Each wheel of a tracked robot turns on a hollow hub that stands out from the hull's side plate, and this part holds the hub's bearings. Measured outward from the plate's outer face, two 35 × 55 × 10 ball bearings lie at −6 to 4 mm and 23 to 33 mm, followed by a 38 × 55 × 7 lip seal. The plate is 8 mm thick, with a 60 mm bore and four M4 screw positions on a 73 mm circle. A gear turns 7.6 mm inside the datum and a wheel plate 43 mm outside it; a wheel rim leaves 96 mm of diameter between. At worst the loaded robot's 510 N rests on one wheel, 116 mm out. Mud and hosing are normal, and 480 are needed a year.

The load acts far outside the bearings, so their seats must be stiff and in line. With bearing centres at −1 and 28 mm, the outer one takes 510 × 117/29 = 2.1 kN. A round sleeve does this, turned from 6061 tube and anodised against the wet.

Both seats are 54.99 mm, a light press. Between them the bore narrows to 51 mm, which gives each outer ring a 2 mm shoulder and thickens the wall from 2.5 to 4.5 mm. The outer seat runs on to 40.5 mm, so the seal shares its bore.

A 59.95 mm spigot, 6 mm long, centres the carrier in the plate. The 84 mm flange, 5 mm thick, takes four M4 screws. The 59 N·m tilting moment pulls on the far screw with about 59,000/78.5 = 750 N. The ends stay 1.6 mm clear of the gear and 2.5 mm clear of the wheel plate.

CAD program (build123d, mm):

```python
"""Hub carrier."""

import math
from build123d import *

CLEAR = {2: 2.4, 2.5: 2.9, 3: 3.4, 4: 4.5, 5: 5.5, 6: 6.6, 8: 9}
LEAD_IN = 0.5
PLAY = 0.05
TIGHT = 0.01
BEARING = (35, 55, 10)  # 6907
SEAT = BEARING[1] - TIGHT
HUB_BEARINGS, CARRIER_D, CARRIER_FLANGE, CARRIER_END = (-6, 23), 60, 5, 40.5
DRUM_D = 84
DRUM_PCD = 73
SHOULDER_D = 49
Z = Vector(0, 0, 1)
DOWN = (Align.CENTER, Align.CENTER, Align.MAX)


def polar(radius, angle):
    return radius * math.cos(math.radians(angle)), radius * math.sin(math.radians(angle))


def ring(pcd, count, start=0):
    return [polar(pcd / 2, start + 360 * k / count) for k in range(count)]


def level(spots, z=0, shift=(0, 0), turn=0):
    """Spots of a pattern at the height z, turned and then shifted."""
    return [Vector(x, y, z).rotate(Axis.Z, turn) + Vector(*shift) for x, y in spots]


def section(*corners):
    """Half the section of a turned piece. A corner is (diameter, z), with a chamfer or, negative, a radius as its third."""
    with BuildSketch(Plane.XZ) as half:
        Polygon(*[(corner[0] / 2, corner[1]) for corner in corners], align=None)
        for d, z, edge in (corner for corner in corners if len(corner) > 2):
            vertex = half.vertices().sort_by_distance((d / 2, z, 0))[0]
            chamfer(vertex, edge) if edge > 0 else fillet(vertex, -edge)
    return half.sketch


def drill(spots, way, d, depth):
    """Holes from the spots inward; way points out of the face."""
    with Locations(*[Plane(spot, z_dir=way) for spot in spots]):
        Cylinder(d / 2, depth, align=DOWN, mode=Mode.SUBTRACT)


inner, outer = HUB_BEARINGS
with BuildPart() as carrier:
    revolve(section((SEAT, inner, LEAD_IN), (CARRIER_D - PLAY, inner, LEAD_IN), (CARRIER_D - PLAY, 0), (DRUM_D, 0), (DRUM_D, CARRIER_FLANGE, LEAD_IN), (CARRIER_D, CARRIER_FLANGE), (CARRIER_D, CARRIER_END, LEAD_IN),
                    (SEAT, CARRIER_END, LEAD_IN), (SEAT, outer), (SHOULDER_D + 2, outer), (SHOULDER_D + 2, inner + BEARING[2]), (SEAT, inner + BEARING[2])), Axis.Z)
    drill(level(ring(DRUM_PCD, 4), CARRIER_FLANGE), Z, CLEAR[4], CARRIER_FLANGE)

result = carrier.part
```
